Background: inside a plug-on surge arrester, live metal parts meet at a right angle. Their edges and the air round them must be screened, and the same piece has to latch the arrester on its bushing.

Measured from the crossing of the plug axis and the column axis:
- Copper lug, held for good: a 24 mm hexagon from 11 mm above to 19 mm below, then a 22 mm neck to 33 mm below. It must not turn under 15 N m.
- Probe: 12.7 mm across, its shoulder on the lug 12 mm in front.
- Bushing: a taper, about 35 mm across at 53 mm in front and 33.5 mm at its end, a 6 mm wide groove starting 40 mm in front, then a 34 mm nose ending 30 mm in front.
- Column: 39 mm across, seated on the lug's lower face; its first disc starts 49 mm below.
- Earthed screen: about 33.5 mm from the plug axis. Voltage between: 15.2 kV, with 125 kV impulses.
- 20,000 a year.

A conducting skin at the lug's potential leaves no voltage across the air inside it, so the insert is semiconducting EPDM, injected round the primed lug. The hexagon keys it: 15 N m on the bonded flats is about 0.5 MPa.

Outside it is a 46 mm tube with a hemispherical back and 3 mm edges, because a sharp edge would raise the field. That leaves more than 10 mm for insulation. A 44 mm skirt runs to 54 mm below the axis, 5 mm past the top of the first disc, and screens that edge too.

A ring narrows to 29 mm in front of the nose's room. It stretches over the 34 mm nose and springs into the groove; the same stretch lets it strip off the mould's core. In front of the ring the bore is drawn 1.5 mm tighter across than the bushing's taper, so that the rubber grips it.

A 14 mm passage lets the probe's shoulder reach bare metal. The lug stands 1 mm proud into the column's bore, so that joint closes on metal as well.

CAD program (build123d, mm):

```python
"""Insert."""

from functools import cache
from build123d import *

MOUTH_X = -130
CUFF_EDGE = 1
FOOT_END = -227
SQUEEZE = 0.75  # the rubber is drawn free: the column presses it by this much a side
BEAD_RAMP = 2
FOOT_LEAD = 1.5
LIP, LIP_H = 0.5, 8  # sealing lip at the foot of the column's bore, far below this piece
RECESS_R, RECESS_L, TAPER_MOUTH_R, TAPER_EDGE = 34.5, 10, 21, 4
TAPER_END_X, TAPER_END_R = -40, 16
RING_L, RING_R, NOSE_R, NOSE_X, NOSE_EDGE = 6, 14.5, 17.2, -30, 1.5  # the locking ring catches behind the bushing's nose
INSERT_R, INSERT_X, INSERT_EDGE = 23, -53, 3
LUG_FLATS, LUG_TOP, LUG_BOTTOM, LUG_NECK_D, LUG_NECK_L, LUG_PROUD = 24, 11, -33, 22, 14, 1
SEAT_X, SEAT_D = -LUG_FLATS / 2, 14  # the probe's shoulder on the lug
CHAMFER = 0.5
DISC_D = 36
WRAP_T = 1.5
MODULE_D = DISC_D + 2 * WRAP_T
BORE_R = MODULE_D / 2 - SQUEEZE
ELECTRODE_H = 16
COLUMN_TOP = LUG_BOTTOM - ELECTRODE_H
SKIRT_R, SKIRT_Z = 22, COLUMN_TOP - 5  # the insert screens the electrode and the first disc's edge


def turned(points, axis=Axis.Z):
    """The solid of an outline in the XZ plane, turned about the axis."""
    with BuildPart() as solid:
        with BuildSketch(Plane.XZ):
            Polygon(*points, align=None)
        revolve(axis=axis)
    return solid.part


def rod(d, z0, z1):
    return Solid.make_cylinder(d / 2, z1 - z0, Plane.XY.offset(z0))


def corner(sketch, x, z):
    return sketch.vertices().sort_by_distance((x, z, 0))[0]


@cache
def socket_core():
    """The bushing's room: recess, taper, locking ring and nose, then the probe's way to the lug."""
    floor = MOUTH_X + RECESS_L
    with BuildPart() as core:
        with BuildSketch(Plane.XZ) as outline:
            with BuildLine():
                Polyline((TAPER_END_X + RING_L, NOSE_R), (NOSE_X, NOSE_R), (NOSE_X, SEAT_D / 2), (SEAT_X, SEAT_D / 2), (SEAT_X, 0),
                         (MOUTH_X, 0), (MOUTH_X, RECESS_R), (floor, RECESS_R), (floor, TAPER_MOUTH_R), (TAPER_END_X, TAPER_END_R))
                ThreePointArc((TAPER_END_X, TAPER_END_R), (TAPER_END_X + RING_L / 2, RING_R), (TAPER_END_X + RING_L, NOSE_R))
            make_face()
            fillet(corner(outline, floor, TAPER_MOUTH_R), TAPER_EDGE)
            fillet([corner(outline, x, NOSE_R) for x in (TAPER_END_X + RING_L, NOSE_X)], NOSE_EDGE)
            fillet(corner(outline, floor, RECESS_R), CUFF_EDGE)
        revolve(axis=Axis.X)
    return core.part


@cache
def bore_core():
    """The module's room, with its lead-in and the sealing lip."""
    top, lip_r = LUG_BOTTOM + LUG_PROUD - FOOT_END, BORE_R - LIP
    return Pos(0, 0, FOOT_END) * turned([(0, 0), (BORE_R + FOOT_LEAD, 0), (lip_r, 2 * FOOT_LEAD), (lip_r, LIP_H), (BORE_R, LIP_H + BEAD_RAMP), (BORE_R, top), (0, top)])


@cache
def lug_blank():
    with BuildPart() as lug:
        with BuildSketch(Plane.XY.offset(LUG_TOP)):
            RegularPolygon(LUG_FLATS / 2, 6, major_radius=False, rotation=30)
        extrude(amount=LUG_BOTTOM + LUG_NECK_L - LUG_TOP)
        add(rod(LUG_NECK_D, LUG_BOTTOM, LUG_BOTTOM + LUG_NECK_L))
        chamfer(lug.edges().sort_by(Axis.Z)[0], CHAMFER)
    return lug.part


@cache
def insert_outside():
    with BuildPart() as insert:
        with BuildSketch(Plane.XZ) as sleeve:
            with BuildLine():
                Polyline((INSERT_R, 0), (INSERT_X, 0), (INSERT_X, INSERT_R), (0, INSERT_R))
                RadiusArc((0, INSERT_R), (INSERT_R, 0), INSERT_R)
            make_face()
            fillet(corner(sleeve, INSERT_X, INSERT_R), INSERT_EDGE)
        revolve(axis=Axis.X)
        add(rod(2 * SKIRT_R, SKIRT_Z, 0))
        fillet([insert.edges().sort_by(Axis.Z)[0], *insert.edges().filter_by(GeomType.BSPLINE)], INSERT_EDGE)
    return insert.part


with BuildPart() as insert:
    add(insert_outside())
    add([socket_core(), bore_core(), lug_blank()], mode=Mode.SUBTRACT)

result = insert.part
```
